The front half of a small robot's head, on a toy that folds the head away between two hinges.

- Datum: neck axis at the chin; y up, z negative toward the front, with the head's split at z = 0.
- Neck: a 5 mm post enters from below. An O-ring, 5 × 1.5 mm, lies on the head's floor and must be squeezed to 1.2 mm under the post's 8.6 mm flange. That flange's underside is 2.85 mm above the chin. The head turns freely all round.
- Rear half: a socket 4.85 mm across and 1 mm deep at y = 13, with a 2.4 mm hole through it. A 2.2 × 6.5 mm tapping screw comes through from behind, its head seated 2.5 mm behind the split.
- Room when folded: 23.6 mm between the hinges.
- Looks: visor, mouth plate and crest, readable at arm's length.
- Handling: turned and dropped by children.
- 100,000 a year.

The neck's flange is wider than its post, so the head has to close round it; this half is a cup, open at the split. It is injection moulded in ABS with 1.6 mm walls, 9.9 mm deep, and drafted so that it leaves the mould straight forward.

The floor at the chin has half of a 5.3 mm hole, 0.15 mm clear of the post all round. With the floor 1.6 mm thick, the flange leaves the ring about its 1.2 mm, and that squeeze brakes the head.

At 21.6 mm across its widest point, the head passes between the hinges with 1 mm a side.

The face is sunk 0.6 mm, which leaves 1 mm of wall behind the recess. Visor and mouth plate rise from that recess and the crest stands 0.8 mm proud, so shadows draw the features without paint. All have sloping sides for release.

One central boss ends in a 1 mm spigot, which centres the rear half and takes the single screw. The spigot is round, so the screw's grip keeps the halves from turning on it; if they slip, the neck post stops them after 0.3 mm at the chin.

The part in FreeCAD (millimetres):

```python
"""Face. About the neck, chin on y = 0, looking along -Z."""

import math

import FreeCAD as App
import Part
from FreeCAD import Vector

DRAFT, FIT_DRAFT = 1.0, 0.6
WALL = 1.6
PLAY = 0.15
LEAD_IN = 0.3
PILOT = 1.7
BOSS = 4.6
SPIGOT = 1.0
HEAD = [(0, 0), (6, 0), (9.3, 4.5), (9.3, 7), (10.8, 8), (10.8, 17.5), (9.3, 19), (8.4, 22), (5, 24.5), (0, 24.5)]
HEAD_DEEP, HEAD_BEVEL, HEAD_SCREW, NECK_D = 9.9, 2.0, (0, 13), 5


def polygon(points):
    """A closed outline, counterclockwise."""
    turning = sum(a[0] * b[1] - b[0] * a[1] for a, b in zip(points, [*points[1:], points[0]]))
    return points if turning > 0 else points[::-1]


def symmetric(half):
    """An outline from its half at x >= 0."""
    square = [p for p, beside in ((half[0], half[1]), (half[-1], half[-2])) if p[0] == 0 and p[1] == beside[1]]
    return polygon([p for p in half if p not in square] + [(-u, v) for u, v in half[::-1] if u])


def grown(points, by):
    """The outline moved outward, or inward if negative."""
    moved = []
    for i, (u, v) in enumerate(points):
        before, after = points[i - 1], points[(i + 1) % len(points)]
        a = Vector(v - before[1], before[0] - u, 0).normalize()
        b = Vector(after[1] - v, u - after[0], 0).normalize()
        shift = (a + b) * (by / (1 + a.dot(b)))
        moved.append((u + shift.x, v + shift.y))
    return moved


def stack(sections):
    """A solid with flat walls through outlines at their heights."""
    rings = [[Vector(u, v, z) for u, v in points] for points, z in sections]
    faces = [Part.Face(Part.makePolygon(ring + ring[:1])) for ring in (rings[0], rings[-1])]
    for a, b in zip(rings, rings[1:]):
        for i in range(len(a)):
            faces.append(Part.Face(Part.makePolygon([a[i - 1], a[i], b[i], b[i - 1], a[i - 1]])))
    solid = Part.Solid(Part.Shell(faces))
    if solid.Volume < 0:
        solid.reverse()
    return solid


def prism(points, start, end, draft=DRAFT):
    """The outline extruded along Z. It has its size at start and narrows toward end."""
    inset = abs(end - start) * math.tan(math.radians(draft))
    return stack([(points, start), (grown(points, -inset), end)])


def cone(u, v, d, start, end, draft):
    """A round prism along Z."""
    height = abs(end - start)
    end_radius = d / 2 - height * math.tan(math.radians(draft))
    return Part.makeCone(d / 2, end_radius, height, Vector(u, v, start), Vector(0, 0, math.copysign(1, end - start)))


def cup(points, depth, bevel):
    """Half a shell as one solid: drafted from the parting, with a bevel round its face."""
    slope = math.tan(math.radians(DRAFT))
    shoulder = depth - math.copysign(bevel * math.cos(math.radians(DRAFT)), depth)
    return stack([
        (points, 0),
        (grown(points, -abs(shoulder) * slope), shoulder),
        (grown(points, -abs(depth) * slope - bevel), depth),
    ])


def cup_room(points, depth, bevel):
    return cup(grown(points, -WALL), depth - math.copysign(WALL, depth), bevel - 0.6 * WALL)


def neck_port():
    return Part.makeCylinder(NECK_D / 2 + PLAY, WALL + 1.3, Vector(0, -1, 0), Vector(0, 1, 0))


front = -HEAD_DEEP
shell = cup(symmetric(HEAD), front, HEAD_BEVEL)
shell = shell.cut(cup_room(symmetric(HEAD), front, HEAD_BEVEL))
shell = shell.cut(neck_port())

# screw boss, its pilot hole and lead-in
shell = shell.fuse(cone(*HEAD_SCREW, BOSS, SPIGOT, front + WALL / 2, -FIT_DRAFT))
shell = shell.cut(cone(*HEAD_SCREW, PILOT, SPIGOT, front + WALL, FIT_DRAFT))
shell = shell.cut(cone(*HEAD_SCREW, PILOT + 2 * LEAD_IN, SPIGOT, SPIGOT - LEAD_IN - 0.1, 45))
shell = shell.removeSplitter()

shell = shell.cut(prism(symmetric([(0, 2.8), (3.4, 2.8), (6, 7), (6.6, 15.6), (0, 14.2)]), front, front + 0.6, 20))
details = [
    prism(symmetric([(0, 11.4), (1.2, 11), (5.2, 11.8), (5.7, 14.4), (0, 13.2)]), front + 0.6, front - 0.1, 15),  # visor
    prism(symmetric([(0, 3.6), (2.6, 3.6), (4, 8), (0, 10.2)]), front + 0.6, front - 0.3, 30),  # mouth plate
    prism(symmetric([(0, 14.8), (1.8, 17), (1.4, 22), (0, 22)]), front, front - 0.8, 20),  # crest
]
for side in (-1, 1):
    details.append(prism(polygon([(side * 2.6, 16.4), (side * 6.6, 17.2), (side * 6, 20.6)]), front, front - 0.5, 20))

result = shell.multiFuse(details).removeSplitter()
Part.show(result)
```
